Two of these, one at each side, hold a drone's middle cover to its frame and set its height. Datum: body centre at arm height, x outward.

The frame's top plate has its upper face at z = 14 and ends at x = 75.7; M3 threads lie beneath it at x = 69, y = ±20. The cover is painted ABS, 1.6 mm thick, on an ellipsoid with outside half axes of 96, 115 and 107 mm (x, y, z). Near its top it has an inward ledge, 2.7 mm wide, with its underside at z = 55.3. The cover is lowered on from above and should show no screws.

Stay outboard of x = 64, where the rubber edging of a window in the frame plate ends, and within 70 mm along y. In a landing the covers press down with 35 N on each side. Sun and dry weather; 200 a year.

No screw may show, so the cover is bonded, and the lug needs a face that follows the ellipsoid. Printing gives that double curve without a tool at 200 a year, and ASA stands sunlight and glues well to ABS.

The bonding wall is 3 mm thick and 60 mm long, and stands 0.1 mm off the cover for the glue. It is full length up to z = 30. Above that only two 7 mm fingers go on, up to z = 55.3. The cover's ledge comes to rest on them, so height is set by contact and not by how the glue is pressed. Each finger carries 17.5 N on some 18 mm² of ledge (7 x 2.6 mm), or 1 MPa.

A 3 mm foot lies on the frame plate with two 3.5 mm holes. Their play lets the lug settle against the cover's real shape before the screws are tightened.

CAD program (CadQuery, mm):

```python
"""Shell lug."""

import cadquery as cq

ARM_Z = 247  # arm axes over the ground
M3_CLEAR = 3.3
BODY_A, BODY_B, BODY_C = 96, 115, 107  # half width, half length, crown over the arm axes
WALL = 1.6
SPLIT = 57  # joint between this cover and the one above it
PAINT_ROOM = 0.1
LUG_X, LUG_W, LUG_T, LUG_H, LUG_FINGER, GLUE = 64.5, 60, 3, 16, 7, 0.1
PLATE_T = 1.5
CLAMP_H = 12.5
PLATE_HIGH = ARM_Z + CLAMP_H
FRAME_TOP = PLATE_HIGH + PLATE_T
EDGE_X, EDGE_Y = 69, 20  # spacers between the plates, about the centre of the body


def block(x, y, z):
    """A box between two values on each axis."""
    return cq.Workplane(origin=(sum(x) / 2, sum(y) / 2, sum(z) / 2)).box(
        x[1] - x[0], y[1] - y[0], z[1] - z[0]
    )


def egg(inset):
    """The body's ellipsoid, inset all round; its poles lie outside the piece that is cut from it."""
    # half a turn puts the seam on the side away from the lug
    ball = cq.Workplane().sphere(100).rotate((0, 0, 0), (0, 0, 1), 180).val()
    a, b, c = ((half - inset) / 100 for half in (BODY_A, BODY_B, BODY_C))
    stretch = cq.Matrix([[a, 0, 0, 0], [0, b, 0, 0], [0, 0, c, 0]])
    return cq.Workplane(obj=ball.transformGeometry(stretch))


def make_lug():
    """Screwed to the frame's top plate; the cover is lowered into the glue until its ledge rests on the two fingers"""
    z = FRAME_TOP - ARM_Z
    x_range = (LUG_X, BODY_A)
    y_range = (-LUG_W / 2, LUG_W / 2)

    wall = (
        egg(WALL + GLUE)
        .intersect(block(x_range, y_range, (z, SPLIT - PAINT_ROOM - WALL)))
        .cut(egg(WALL + GLUE + LUG_T))
        .cut(block((0, BODY_A), (LUG_FINGER - LUG_W / 2, LUG_W / 2 - LUG_FINGER), (z + LUG_H, SPLIT)))
    )
    plate = egg(WALL + LUG_T / 2).intersect(block(x_range, y_range, (z, z + LUG_T)))
    holes = (
        cq.Workplane(origin=(0, 0, z))
        .pushPoints([(EDGE_X, EDGE_Y), (EDGE_X, -EDGE_Y)])
        .circle(M3_CLEAR / 2 + 0.1)
        .extrude(LUG_T)
    )
    return wall.union(plate).cut(holes)


result = make_lug()
```
